Inside an exoskeleton's backpack, this part carries the electronics on a metal plate. Widths count from the middle, heights from the hip pivots. The plate has M4 threads at ±90, heights 124 and 192. Four M6 screw heads stand 6 mm out from it behind the tray, at ±72, heights 112 and 228. A power board of 210 x 158 mm is centred at height 103, with holes at -98, 0 and 98, heights 55 and 175; its solder side needs 6 mm of air. Above it, at height 224, stand a switch at -86, a 40 mm fan at -38, a contactor at 6, a network module at 47 and a converter at 90. Each has two holes 42 mm apart, one above the other; the fan's are on a diagonal, 32 mm each way. The board has holes over the lower M4 screws, and tray and board must come out together. One a year, dry, with walking shocks.

Everything sits on one 3 mm sheet of PA12, 212 x 205 mm, so the whole set can be wired on the bench. Sintering suits a single piece with this many posts, and nylon insulates the board from the metal plate.

Four 12 mm feet at the M4 threads hold the sheet 7 mm off the plate, 1 mm clear of the M6 heads. Two of the M4 screws lie under the holes in the board and two above its edge, so all can be reached with the board in place. The board stands on six posts, 9 mm high, which gives its solder side air. Two windows of 66 x 94 mm behind it save weight and let heat out.

The modules' screws need more depth than 3 mm, so short posts hang below the sheet there. The holes for board and modules are 2.3 mm, for 2.9 tapping screws straight into the nylon. Behind the fan a 37.4 mm hole leaves its whole duct open.

The model, in CadQuery:

```python
"""Electronics tray, as seen from behind the pilot: X to the right, Y up from the hip pivots, Z to the back.

z = 0 is the middle of the 14 mm metal plate, so the feet stand on its face at z = 7.
"""

import cadquery as cq

CLEAR = {2.5: 2.9, 3: 3.4, 4: 4.5, 5: 5.5, 6: 6.6, 8: 9}
TONGUE = 14
TRAY_SCREWS = [(x, y) for x in (-90, 90) for y in (124, 192)]
BOARD_Y = 103
BOARD_Z = 26
BOARD_SCREWS = [(x, y) for x in (-98, 0, 98) for y in (-48, 72)]
UNIT_Y, SWITCH_X, FAN_X, CONTACTOR_X, JUNCTION_X, CONVERTER_X = 224, -86, -38, 6, 47, 90
TRAY_Z, TRAY_TOP, UNIT_SCREWS, FAN_SCREWS = 14, 17, [(0, -21), (0, 21)], [(-16, -16), (16, 16)]


def block(x0, x1, y0, y1, z0, z1, r):
    return (
        cq.Workplane("XY", origin=((x0 + x1) / 2, (y0 + y1) / 2, z0))
        .rect(x1 - x0, y1 - y0)
        .extrude(z1 - z0)
        .edges("|Z")
        .fillet(r)
    )


def posts(points, d, z0, z1):
    return cq.Workplane("XY", origin=(0, 0, z0)).pushPoints(points).circle(d / 2).extrude(z1 - z0)


UNITS = (SWITCH_X, CONTACTOR_X, JUNCTION_X, CONVERTER_X)
BOARD_POSTS = [(x, BOARD_Y + y) for x, y in BOARD_SCREWS]

unit_screws = [(at + x, UNIT_Y + y) for at in UNITS for x, y in UNIT_SCREWS] + [(FAN_X + x, UNIT_Y + y) for x, y in FAN_SCREWS]

window = block(12, 78, 68, 162, TRAY_Z, TRAY_TOP, 10)
tray = (
    block(-106, 106, 46, 251, TRAY_Z, TRAY_TOP, 6)
    .cut(window)
    .cut(window.mirror("YZ"))
    .union(posts(TRAY_SCREWS, 12, TONGUE / 2, TRAY_Z))
    .union(posts(BOARD_POSTS, 7, TRAY_TOP, BOARD_Z))
    .union(posts(unit_screws, 7, TRAY_Z - 5, TRAY_Z))
    .cut(posts(TRAY_SCREWS, CLEAR[4], 0, TRAY_TOP))
    .cut(posts(BOARD_POSTS + unit_screws, 2.3, TRAY_Z - 5, BOARD_Z))
    .cut(posts([(FAN_X, UNIT_Y)], 37.4, TRAY_Z - 5, TRAY_TOP))  # 40 mm fan
)

result = tray
```
